This part retains the main tilt bearing of a machine table and carries the seal that keeps oil in and coolant out. Distances are from the housing's outer face. The bearing's outer ring, 150 mm outside and 122.5 mm inside, lies in a 150 mm bore with its end 5 mm below that face; the inner ring beside it turns. The shaft is 110 mm across, and its lip seal measures 110 × 130 × 12 mm. Eight M5 threads are spaced evenly on a 162 mm circle in the housing, which has a 90 mm outer radius. A turning flange passes 15 mm outside the face. The bearing's 3,050 N radial load goes straight into the housing, but the outer ring must not shift along its axis. We build 300 tables a year with one each.

One turned ring can do both jobs, clamping the bearing and holding the seal. I make it from C45 and blacken it, since it sits in oil and coolant.

A 149.9 mm spigot enters the housing bore. It is 5.03 mm long for a 5 mm depth, so it nips the outer ring by 0.03 mm before the flange closes; it is faced to the measured bearing. The nip can hold the flange up to 0.03 mm open, and the spigot is 0.05 mm clear all round, so liquid gasket goes between flange and housing to keep oil in and coolant out there. The bore behind the seal is 126 mm, which keeps the ring off the turning inner ring.

The flange is 14 mm thick, 1 mm less than the room up to the turning flange. That takes the full 12 mm seal and leaves a 2 mm high shoulder behind it. Eight M5 heads are sunk 5.5 mm, with 8.5 mm of steel below them. At 174 mm outside, 1.25 mm of wall is left beyond the counterbores.

The part in CadQuery (millimetres):

```python
"""Trunnion ring. X is the tilt axis: the housing's outer face is at x = -91, and x grows toward the turning flange."""

import cadquery as cq

EDGE = 0.5
NIP = 0.03
CLEARANCE = {5: 5.5}
COUNTERBORE = {5: (9.5, 5.5)}

HOUSING_X = (-202, -91)
TILT_BEARING, TILT_BEARING_X = (100, 150, 20), -116  # crossed roller bearing RB10020
COLLAR_D = 110
RING_X, RING_D = -77, 174

SHAFT_SEAL = (COLLAR_D, 130, 12)
TILT_SHOULDER = TILT_BEARING_X + TILT_BEARING[2] - NIP
BORE = 126
SPIGOT = TILT_BEARING[1] - 0.1
SEAL_SEAT = RING_X - SHAFT_SEAL[2]


def outside(edge):
    """The edges at either end, in the bore and on the rim, but not the inner corners."""
    x, r = edge.Center().x, edge.radius()
    at_end = min(abs(x - TILT_SHOULDER), abs(x - RING_X)) < 0.01
    return at_end or min(abs(r - BORE / 2), abs(r - RING_D / 2)) < 0.01


ring = (
    cq.Workplane("XY")
    .polyline([
        (TILT_SHOULDER, BORE / 2),
        (TILT_SHOULDER, SPIGOT / 2),
        (HOUSING_X[1], SPIGOT / 2),
        (HOUSING_X[1], RING_D / 2),
        (RING_X, RING_D / 2),
        (RING_X, SHAFT_SEAL[1] / 2),
        (SEAL_SEAT, SHAFT_SEAL[1] / 2),
        (SEAL_SEAT, BORE / 2),
    ])
    .close()
    .revolve(360, (0, 0, 0), (1, 0, 0))
    .edges("%CIRCLE")
    .filter(outside)
    .chamfer(EDGE)
)

result = (
    ring
    .copyWorkplane(cq.Workplane("YZ", origin=(RING_X, 0, 0)))
    .polarArray(81, 0, 360, 8)
    .cboreHole(CLEARANCE[5], *COUNTERBORE[5])
)
```
